A 70 mm card strip has to enter a music movement straight and reach its rollers in line, and this part guides its edges. Coordinates are x along the strip, y from its centreline and z from the base's underside. The base has rests at z 6.6, with M2.5 threads at (12.4, −28.4) and (29.5, 30.5). A comb seat 9.7 mm deep rises through this level, its front edge slanting from (34.6, −29) to (21.9, 29). The card runs on a sheet table, at z 16.8 where it enters and about z 15.1 from x 36. The table has side tabs at x 13.7 that end at z 14.9, and two legs at x 39 that stand on this part's floor, at z 7.4. A loose cover plate, the upper guide, 70.1 mm wide and 0.5 mm thick, lies on z 16.8 and ends at x 47.8. Its negative-y edge has a notch 1 mm wide and 2.3 mm deep at x 46.1, and both edges have small recesses at x 26.3 that let it in past stops in the walls. It may rise 1 mm and must not be dragged forward. A 1 mm wire spring enters through the positive-y side at x 28.7 and 39.7, z 19.4, and presses the plate down. Gears and rollers leave the sides room up to x 50. We need 100,000 a year.

I bend one channel from 0.8 mm DC01 steel in a progressive die and nickel plate it. The walls stand 70.4 mm apart, so the strip has 0.4 mm of total side play. Ears flared at 25° widen the mouth by about 2 mm on each side.

The floor lies on the base's rests and has a window 0.5 mm clear of the comb seat all round.

The cover plate is held without screws. A pressed dimple in each wall, at x 13.7, stops it after 1 mm of lift. A tab bent inward at the end of each wall takes the card's forward drag; the one at negative y stands in the plate's notch, the other in front of its end. The tabs start at z 16.6, so the card passes beneath them. The wire spring keeps the plate's front end down: without it, that end could rise 1.5 mm and slip over the tabs. A second, lower pair of dimples sits at z 13.5, just under the table's side tabs, and catches the table if it is pressed down.

The two wire holes are 1.1 mm and punched 0.09 mm further out than the legs' places, so the sprung legs grip them.

CAD program (FreeCAD, mm):

```python
"""Guide frame."""

import math

import FreeCAD as App
import Part
from FreeCAD import Vector

LANE = 2
NOTES = [93, 91, *range(89, 68, -1), 67, 65, 64, 62, 60, 55, 53]  # MIDI, A6 to F3 from the crank side
HALF_SPAN = LANE * len(NOTES) / 2
CHANNEL = 70.4  # takes the standard 70 mm strip
STAR = (54.5, 11.5)
SCREW_HOLE = 2.7
COMB_BACK = 11
TIP_X = STAR[0] - 5.05
TINE_L, TINE_TAPER = 20.9, 0.22  # from the back to the tip at y = 0, and its growth toward the bass
SEAT_BAND = (0.3, COMB_BACK - 1)  # the seat's edges, behind the roots
FRAME_T, FRAME_R, FRAME_Z, WALL_TOP = 0.8, 0.5, 6.6, 21.2
ENTRY_X, FLOOR_X, WALL_ENDS = 7, (9, 41), {-1: 45.2, 1: 47.4}
DIMPLE_X, DIMPLE_Z, DIMPLE_D, DIMPLE_H = 13.7, (13.5, 19.3), 2.3, 0.7
ACCESS = (12.4, -28.4)
FRAME_SCREWS = [ACCESS, (29.5, 30.5)]
TABLE_Z = 16.8
GUIDE_T = 0.5
GUIDE_PLAY = 0.15
LIFT = DIMPLE_Z[1] - DIMPLE_D / 2 + GUIDE_PLAY - TABLE_Z - GUIDE_T  # the upper guide yields so far to the strip
WIRE_D = 1
WIRE_X = 28.7
HOOK_X = 39.7
WIRE_Z = 19.4
WIRE_SPREAD = 0.09


def root_x(y):
    return TIP_X - TINE_L - TINE_TAPER * y


def comb_band(near, far, half):
    """Corners of a band that lies behind the line of the tine roots."""
    return [(root_x(y) - back, y) for y, back in ((-half, far), (-half, near), (half, near), (half, far))]


def polygon_face(points):
    return Part.Face(Part.makePolygon([*points, points[0]]))


def tab(width, length, t, radius):
    plate = Part.makeBox(width, length, t, Vector(-width / 2, 0, 0))
    corners = [e for e in plate.Edges if e.BoundBox.ZLength > t / 2 and e.CenterOfMass.y > length / 2]
    return plate.makeFillet(radius, corners)


def bend(start, outward, width, angle, t, r, up=Vector(0, 0, 1)):
    """A bend in sheet, from the middle of its start on the underside; and the underside of the flange that follows."""
    sheet = App.Placement(start, App.Rotation(outward.cross(up), outward, up, "ZXY"))
    axis_z, direction = (t + r, 1) if angle > 0 else (-r, -1)
    section = polygon_face([
        Vector(-width / 2, 0, 0),
        Vector(width / 2, 0, 0),
        Vector(width / 2, 0, t),
        Vector(-width / 2, 0, t),
    ])
    corner = section.revolve(Vector(0, 0, axis_z), Vector(direction, 0, 0), abs(angle))
    corner.Placement = sheet
    sin, cos = math.sin(math.radians(angle)), math.cos(math.radians(angle))
    flange = sheet.multiply(
        App.Placement(Vector(0, axis_z * sin, axis_z * (1 - cos)), App.Rotation(Vector(1, 0, 0), angle))
    )
    return corner, flange


t, r = FRAME_T, FRAME_R
(x0, x1), half, foot, ear_z = FLOOR_X, CHANNEL / 2 - r, FRAME_Z + t + r, 12
stop_z = (TABLE_Z - 0.2, TABLE_Z + LIFT + GUIDE_T)
dimple = Part.makeCone(DIMPLE_D / 2, DIMPLE_D / 2 - DIMPLE_H, DIMPLE_H)
dimple = dimple.makeFillet(r, [e for e in dimple.Edges if e.BoundBox.ZMin > DIMPLE_H / 2])

# Floor, with a window round the comb seat
band = comb_band(SEAT_BAND[0] - 0.5, SEAT_BAND[1] + 0.5, HALF_SPAN - 0.5)
window = polygon_face([Vector(x, y, FRAME_Z) for x, y in band]).extrude(Vector(0, 0, t))
window = window.makeFillet(1.5, [e for e in window.Edges if e.BoundBox.ZLength > t / 2])
frame = Part.makeBox(x1 - x0, 2 * half, t, Vector(x0, -half, FRAME_Z)).cut(window)
for x, y in FRAME_SCREWS:
    frame = frame.cut(Part.makeCylinder(SCREW_HOLE / 2, t, Vector(x, y, FRAME_Z)))

for side, end in WALL_ENDS.items():
    inside = side * CHANNEL / 2
    corner, _ = bend(Vector((x0 + x1) / 2, side * half, FRAME_Z), Vector(0, side, 0), x1 - x0, 90, t, r)
    frame = frame.fuse(corner)
    outline = [(x0, foot), (x1, foot), (x1, foot + 1.5), (end, foot + 1.5), (end, WALL_TOP), (ENTRY_X, WALL_TOP),
               (ENTRY_X, ear_z), (x0, ear_z)]
    wall = polygon_face([Vector(x, inside, z) for x, z in outline]).extrude(Vector(0, side * t, 0))
    ear_corner = Vector(x0, inside + side * t / 2, ear_z)
    wall = wall.makeFillet(1, [e for e in wall.Edges if e.CenterOfMass.distanceToPoint(ear_corner) < 0.01])
    wall = wall.makeFillet(0.5, [
        e for e in wall.Edges
        if e.BoundBox.YLength > t / 2 and e.CenterOfMass.x > x1 - 1 and e.CenterOfMass.z > foot + 1
    ])
    frame = frame.fuse(wall)
    # Flared entry ear
    corner, flange = bend(Vector(ENTRY_X, inside, (ear_z + WALL_TOP) / 2), Vector(-1, 0, 0), WALL_TOP - ear_z, 25, t, r,
                          Vector(0, side, 0))
    ear = tab(WALL_TOP - ear_z, 5, t, 0.5)
    ear.Placement = flange
    frame = frame.fuse(corner).fuse(ear)
    # Tab that takes the card's drag on the upper guide; the card passes under it
    corner, flange = bend(Vector(end, inside, sum(stop_z) / 2), Vector(1, 0, 0), stop_z[1] - stop_z[0], -90, t, r,
                          Vector(0, side, 0))
    stop = tab(stop_z[1] - stop_z[0], 1.2, t, 0.5)
    stop.Placement = flange
    frame = frame.fuse(corner).fuse(stop)
    # Dimples: the upper one stops the upper guide, the lower one stands just under the table's tab
    inward = dimple.rotated(Vector(0, 0, 0), Vector(1, 0, 0), side * 90)
    for z in DIMPLE_Z:
        frame = frame.fuse(inward.translated(Vector(DIMPLE_X, inside, z)))
        frame = frame.cut(inward.translated(Vector(DIMPLE_X, inside + side * t, z)))

# Holes for the wire spring, spread so that its legs grip them
for x in (WIRE_X - WIRE_SPREAD, HOOK_X + WIRE_SPREAD):
    frame = frame.cut(Part.makeCylinder(WIRE_D / 2 + 0.05, CHANNEL, Vector(x, 0, WIRE_Z), Vector(0, 1, 0)))

result = frame.removeSplitter()
Part.show(result)
```
